This part joins a drone motor's shaft, its magnet-carrying steel ring and the propeller hub, and spins at up to 6,000 rpm with 0.7 N m. With heights from the upper bearing's outer face: that bearing's inner ring is 7.6 mm across and its fixed ring starts at 8 mm; the steel ring (57 mm outside, 54.4 mm bore) ends at -0.5 with the magnets inside it ending at -2.5; the coils reach -0.5 between radii of 14.6 and 23 mm; the shaft has a 6.03 mm seat up to 7.5, under a 7.5 mm head; and the hub stands on top with two M3 screws 13 mm apart that reach 5 mm in. Thrust of 35 N pulls the bell off the motor or pushes it on, cooling air has to leave here, and 400 are needed a year.

Spigot and shaft seat are turned in one chucking, so that the magnets run true; the hollow, the windows and the threads are milled. 7075 holds the M3 threads and keeps the rotor light.

A 7.4 mm nose stands 0.6 mm proud and touches only the bearing's inner ring. It takes the thrust when the motor is pushed; when it is pulled, the shaft's head holds the bell. Around the 6 mm press seat a 21 mm boss gives 6.9 mm of depth for the hub's threads. The roof thins from 2.5 to 1.5 mm toward the rim.

The skirt is cut into 24 windows of 5 mm, which leaves posts about 2 mm wide that fan the air out. Their last 2 mm form the spigot that is bonded into the steel ring. Between the chamfers that is some 70 mm² of glue; the torque puts 26 N on it, about 0.4 MPa.

CAD program (build123d, mm):

```python
"""Bell. The closed top of the rotor, which is balanced with putty inside its rim; its nose bears on the upper bearing's inner ring. The posts between its windows fan the air out and are bonded into the flux ring. The upper bearing's outer face lies at z = 29."""

from build123d import *

MOTOR_D = 57
BEARING_W = 4
BEARING_Z = (9, 25)
TUBE_TOP = BEARING_Z[1] + BEARING_W
RING_BORE = 54.4
RING_TOP = 28.5
MAGNET_Z = 15.5
MAGNET_H = 11
BELL_RIM, BELL_TOP, BELL_FLAT, BELL_ROOF, BELL_BORE = 35.5, 36.5, 24, 34, 51.4
BELL_BOSS_D, BELL_BOSS_Z, BELL_WINDOWS, BELL_WINDOW_W = 21, 29.6, 24, 5
SHAFT_SEAT = 6
BELL_NOSE_D = 7.4
HUB_SCREWS = 13
ON_FLOOR = (Align.CENTER, Align.CENTER, Align.MIN)
SIDES = (-1, 1)


def outline(points, plane=Plane.XY, radius=0):
    """A polygon, drawn anticlockwise, with rounded corners."""
    turn = sum(a[0] * b[1] - a[1] * b[0] for a, b in zip(points, [*points[1:], points[0]]))
    with BuildSketch(plane, mode=Mode.PRIVATE) as sketch:
        Polygon(*(points if turn > 0 else points[::-1]), align=None)
        if radius:
            fillet(sketch.vertices(), radius)
    return sketch.sketch


def turned(points, mode=Mode.ADD):
    """Revolves a profile of (radius, z) about z."""
    revolve(outline(points, Plane.XZ), Axis.Z, mode=mode)


def rods(places, d, low, high, mode=Mode.ADD, plane=Plane.XY):
    with Locations(*(plane.location * Pos(x, y, low) for x, y in places)):
        Cylinder(d / 2, high - low, align=ON_FLOOR, mode=mode)


def bores(places, d, low, high, plane=Plane.XY):
    rods(places, d, low, high, Mode.SUBTRACT, plane)


r, spigot, low = MOTOR_D / 2, RING_BORE / 2 - 0.03, MAGNET_Z + MAGNET_H
with BuildPart() as part:
    turned([(SHAFT_SEAT / 2, TUBE_TOP), (BELL_NOSE_D / 2, TUBE_TOP), (BELL_NOSE_D / 2, BELL_BOSS_Z), (BELL_BOSS_D / 2, BELL_BOSS_Z),
            (BELL_BOSS_D / 2, BELL_ROOF), (BELL_BORE / 2, BELL_ROOF), (BELL_BORE / 2, low), (spigot - 0.3, low), (spigot, low + 0.3),
            (spigot, RING_TOP), (r, RING_TOP), (r, BELL_RIM - 0.4), (r - 0.4, BELL_RIM), (BELL_FLAT / 2, BELL_TOP), (SHAFT_SEAT / 2 + 0.3, BELL_TOP), (SHAFT_SEAT / 2, BELL_TOP - 0.3)])
    with Locations((0, 0, low)), PolarLocations(r - 1, BELL_WINDOWS):
        Box(8, BELL_WINDOW_W, BELL_ROOF - low, align=ON_FLOOR, mode=Mode.SUBTRACT)
    bores([(s * HUB_SCREWS / 2, 0) for s in SIDES], 3, BELL_BOSS_Z, BELL_TOP)

result = part.part
```
